Each of the three castors on our floor scrubber hangs from a 60 x 60 mm steel post, welded under a 6 mm steel base plate. When the wheel hits a threshold, it knocks the post forward or back with up to 500 N, 172 mm below the plate. I need a brace that spreads this over the plate. Two go on each post, on the face toward the machine's middle, 23 mm either side of its centre line.

Measure from the corner between post and plate. The post is 86 mm long. On the front castor a moving crossbar rises to 44 mm below the plate, between 57 and 83 mm out, and a large hole in the plate starts 150 mm out. A 44 mm hole for the lift is centred 70 mm out, on the post's centre line. Under it the crossbar carries a load cell, whose 4 mm lead leaves sideways beneath one brace and rises to 32 mm below the plate. The floor is wet. We need 1,800 a year.

The knock makes 500 x 0.172 = 86 N m at the plate. On the bare post that works over 60 mm, a pull of 1.4 kN on a thin plate. A brace that runs 130 mm along the plate makes the base 190 mm and cuts the pull to about 450 N, shared by two. It also stops 20 mm short of the big hole. The 44 mm hole cuts 2 mm under the inner face of each front brace, so the inner weld is left out there, from 50 to 90 mm out; the outer weld runs through.

I take 45 mm of the post's length and taper from there. At 57 mm out the brace is 30 mm deep, so the crossbar passes with 14 mm to spare. The load cell's lead sets the limit: with 60 mm along the post, the brace would be 34 mm deep at 70 mm out and strike it by 2 mm at full lift. With 45 mm it is 26 mm deep there and clears the lead by over 5 mm, which still leaves the steel at only about 23 N/mm2 at its worst, where the taper is 16 mm deep. The taper ends in a square 8 mm edge, because a feather edge would burn away under the weld.

It is a flat piece of 6 mm S235, as thick as the plate it's welded to. The laser cuts it in one pass with no bends or holes, and it is powder coated with the finished weldment.

The part in CadQuery (millimetres):

```python
"""Gusset. Spreads a castor's knock over the base plate.
The origin is the corner between post and plate; x runs out along the plate and y down the post."""

import cadquery as cq

thickness = 6

result = (
    cq.Workplane("XY")
    .polyline([(0, 0), (130, 0), (130, 8), (8, 45), (0, 45)])  # shallow enough to clear the load cell's lead
    .close()
    .extrude(thickness)
)
```
